A motor's rating label, 76 x 30 mm, has to lie flat on a housing side that is crowned to a radius of 163 mm about a line parallel to the shaft. Something must fill the difference, stay on at 90 °C and in coolant splash, and also cover a 4 mm hole in the housing, 29.5 mm from the label's middle along the shaft. It may stand up to 2 mm above the crown, because another motor is close by; 20,000 are needed a year.

The part is a shallow wedge on both sides of a middle line, which moulding gives in one shot. PA6-GF30 stands the housing's heat.

The underside is hollowed to the crown's 163 mm radius, so the adhesive film is even and seals round the hole. The top is flat. The pad is 1 mm thick along the middle and about 1.8 mm at its long edges, so it stays 1 mm inside the height allowed.

Its foot is 80 x 33 mm. The sides lean in by 3 degrees to leave the mould, and the top still has at least 1.3 mm of border round the label. At 40 mm to each side of the middle, the pad reaches well past the hole at 29.5 mm.

CAD program (build123d, mm):

```python
"""Label pad. Lies on the housing's crown and gives the label a flat face; drawn with that face up."""

import math
from build123d import *

BOLT_CIRCLE = 115
ACROSS = 97.4
EDGE = 45.7
FLUTE_R = 9.5
BOLT_AT = BOLT_CIRCLE / 2 * math.sqrt(0.5)
CROWN_R = ((BOLT_AT - FLUTE_R) ** 2 + (ACROSS / 2 - EDGE) ** 2) / (ACROSS - 2 * EDGE)
LABEL_PAD_L, LABEL_PAD_W, LABEL_PAD_T = 80, 33, 1

with BuildPart() as pad:
    with BuildSketch(Plane.XY.offset(-2)):
        RectangleRounded(LABEL_PAD_L, LABEL_PAD_W, 1.5)
    extrude(amount=2 + LABEL_PAD_T, taper=3)
    with Locations((0, 0, -CROWN_R)):
        Cylinder(CROWN_R, LABEL_PAD_L + 2, rotation=(0, 90, 0), mode=Mode.SUBTRACT)

result = pad.part
```
